- Outer skin of a steriliser's door, hinged on the left.
- Datum: x from the cabinet's middle, height above the bench, depth forward from the front panel's face.
- Cabinet edges: x = -345, heights 60 and 560. A fixed fascia begins at x = 196. A hand pocket in it, open toward the door, runs to x = 310 at heights 239 to 349, with its floor at depth 47.
- Hinge pin: upright, at x = -320, depth 39. Its fixed block is 120 high, centred at 300. The door swings 100 degrees and must not touch the front panel.
- A steel beam inside, at heights 262 to 338, reaches depth 74 between x = -120 and -40.
- Four 16 mm posts are glued inside, at x = -305 and 160, heights 88 and 532.
- A finger cup with a 96 x 22 opening sits behind the right edge, centred at height 294, depth 59.
- Pulled open with about 20 N. Wiped with ethanol.
- 300 a year. Tooling must stay cheap.

At 300 a year a skin this large suits vacuum forming, which needs one simple tool. I use flame-retardant ABS with a 3 mm wall, 2 degrees of draft and 6 mm outer edges. There are no bosses, because a formed sheet cannot have them.

The front is bowed to a 1,300 mm radius, which stiffens it, and stands 68 mm out at mid height. Inside that is 65 mm, too little for the beam at 74. A band 150 mm high therefore rises another 12 mm and clears the beam by about 2 mm.

On the hinge side the rear corner would lie 44 mm from the pin and strike the panel, which is 39 mm away. Cut back to 14 mm from the panel, it passes at 35 mm. A notch 130 mm high clears the hinge block.

The finger slot is routed in the right edge, between depths 48 and 70, so the front stays unbroken for wiping.

CAD program (CadQuery, mm):

```python
"""Door cover, drawn with y up (height) and z toward the user (depth)."""

import cadquery as cq
from math import cos, radians, tan

HALF = 345
FLOOR = 60
TOP = 560
MID = (FLOOR + TOP) / 2
ABS_WALL, DRAFT, EDGE_R, BOW, BOW_R = 3, 2, 6, 68, 1300
DOOR_EDGE = 192
DOOR_GAP = 3
BAND_H, BAND_X, BAND_R, BAND_RISE, BAND_SLOPE = 150, -150, 28, 12, 52
POCKET_Z = 294
RELIEF_X, RELIEF_DEEP, NOTCH_X, NOTCH_H, NOTCH_DEEP = -326, 14, -330, 130, 62.5  # room to swing
GRIP_X, GRIP_D, GRIP_RUN, GRIP_Z, GRIP_W = 204, 50, 54, 48, 22  # finger slot in the door's edge, clear of the fascia pocket's floor
AXIS_Z = 300


def block(x, y, z):
    """A box between two values on each axis."""
    size = [abs(b - a) for a, b in (x, y, z)]
    return cq.Workplane(origin=(min(x), min(y), min(z))).box(*size, centered=False)


def rounded(width, height, radius):
    """A centred rectangle with round corners."""
    return cq.Sketch().rect(width, height).vertices().fillet(radius)


def bow_rod(radius):
    """A long cylinder about the axis of the bow."""
    return cq.Workplane("YZ", origin=(-2 * HALF, MID, BOW - BOW_R)).circle(radius).extrude(4 * HALF)


def cover_body(left, right, inset=0):
    """The bowed front with its band, from left to right; inset by the wall it is the room inside."""
    spread = 2 * BAND_RISE * tan(radians(BAND_SLOPE)) - inset / cos(radians(BAND_SLOPE))
    band = (
        cq.Workplane(origin=(BAND_X + HALF, AXIS_Z, BOW - BAND_RISE))
        .placeSketch(rounded(2 * (HALF + spread), BAND_H + 2 * spread, BAND_R + spread))
        .extrude(2 * BAND_RISE + 1, taper=BAND_SLOPE)
        .intersect(bow_rod(BOW_R + BAND_RISE - inset))
        .faces(">Z")
        .edges()
        .fillet(8 - inset)
    )
    body = (
        block((-2 * HALF, 2 * HALF), (MID - TOP / 2, MID + TOP / 2), (-BOW, 2 * BOW))
        .intersect(bow_rod(BOW_R - inset))
        .union(band)
    )
    front = max(body.faces("%CYLINDER").vals(), key=lambda face: face.Area())
    body = body.newObject(front.innerWires()[0].Edges()).fillet(16 + inset)
    outline = (
        cq.Workplane(origin=((left + right) / 2, MID, 0))
        .rect(right - left - 2 * inset, TOP - FLOOR - 2 * inset)
        .extrude(2 * BOW, taper=DRAFT)
    )
    return (
        body.intersect(outline)
        .faces()
        .filter(lambda face: abs(face.normalAt().z) < 0.1)
        .edges()
        .filter(lambda edge: edge.Center().z > 1)
        .fillet(EDGE_R - inset)
    )


notch = (
    cq.Workplane(origin=(NOTCH_X - 30, AXIS_Z, 0))
    .placeSketch(rounded(60, NOTCH_H, 10))
    .extrude(NOTCH_DEEP)
)
grip = (
    cq.Workplane(origin=(GRIP_X, POCKET_Z, GRIP_Z))
    .slot2D(GRIP_RUN + GRIP_D, GRIP_D, 90)
    .extrude(GRIP_W)
)

result = (
    cover_body(-HALF, DOOR_EDGE)
    .cut(cover_body(-HALF, DOOR_EDGE, ABS_WALL))
    .cut(block((-HALF - 1, DOOR_EDGE + 1), (FLOOR - 1, TOP + 1), (-1, DOOR_GAP)))
    .cut(block((-HALF, RELIEF_X), (FLOOR, TOP), (0, RELIEF_DEEP)))
    .cut(notch)
    .cut(grip)
)
```
